Inside a lifter's telescopic boom, the tail of the sliding tube presses up against the outer tube, hardest when a pane hangs far out, and lightly down when the boom's tip is set down on something, so it needs a bearing piece above and below. Each sits on the sliding tube's flat face over an M6 thread in the 6 mm wall, with 12 mm to the outer tube; shims of 0 to 2 mm, normally 1, go under it, and about 0.3 mm of play should remain. The upper one takes 9 kN while sliding at 60 mm/s over bare steel that gets no regular grease, and 300 are needed a year.

Sliding on bare steel without grease calls for acetal, which also takes up hardly any water and so keeps its thickness. With a 1 mm shim, 10.7 mm fills the gap to 0.3 mm, and thicker shims make up for wear.

A 60 mm disc is the simplest shape to face off from rod, and it needs no lining up when it is screwed on. The wearing face has a 2 mm chamfer, so it rides over weld spatter and steps without digging in. Less that chamfer and the screw's recess, about 2,190 mm² is left, so 9 kN presses with 4.1 MPa, a modest load for acetal.

One countersunk M6 screw holds it. The countersink is 18.5 mm wide at the face, which puts the head 2.5 mm deep. That is the wear allowance before steel touches steel.

CAD program (FreeCAD, mm):

```python
"""Tail pad."""

import FreeCAD as App
import Part
from FreeCAD import Vector

CLEAR = {3: 3.4, 4: 4.5, 5: 5.5, 6: 6.6, 8: 9, 10: 11, 12: 13.5}  # clearance holes, ISO 273
PAD_D = 60
PAD_T = 10.7
PAD_CHAMFER = 2
PAD_SINK = 2.5
PAD_SCREW = 6
SINK_D = 13.5

pad = Part.makeCylinder(PAD_D / 2, PAD_T)
rim = [e for e in pad.Edges if abs(e.CenterOfMass.z - PAD_T) < 1e-3]
pad = pad.makeChamfer(PAD_CHAMFER, rim)

sink_r = SINK_D / 2 + PAD_SINK  # the screw's head lies below the wearing face
pad = pad.cut(Part.makeCylinder(CLEAR[PAD_SCREW] / 2, PAD_T))
# 90 degree countersink: as deep as its radius
pad = pad.cut(Part.makeCone(0, sink_r, sink_r, Vector(0, 0, PAD_T - sink_r)))

result = pad
Part.show(result)
```
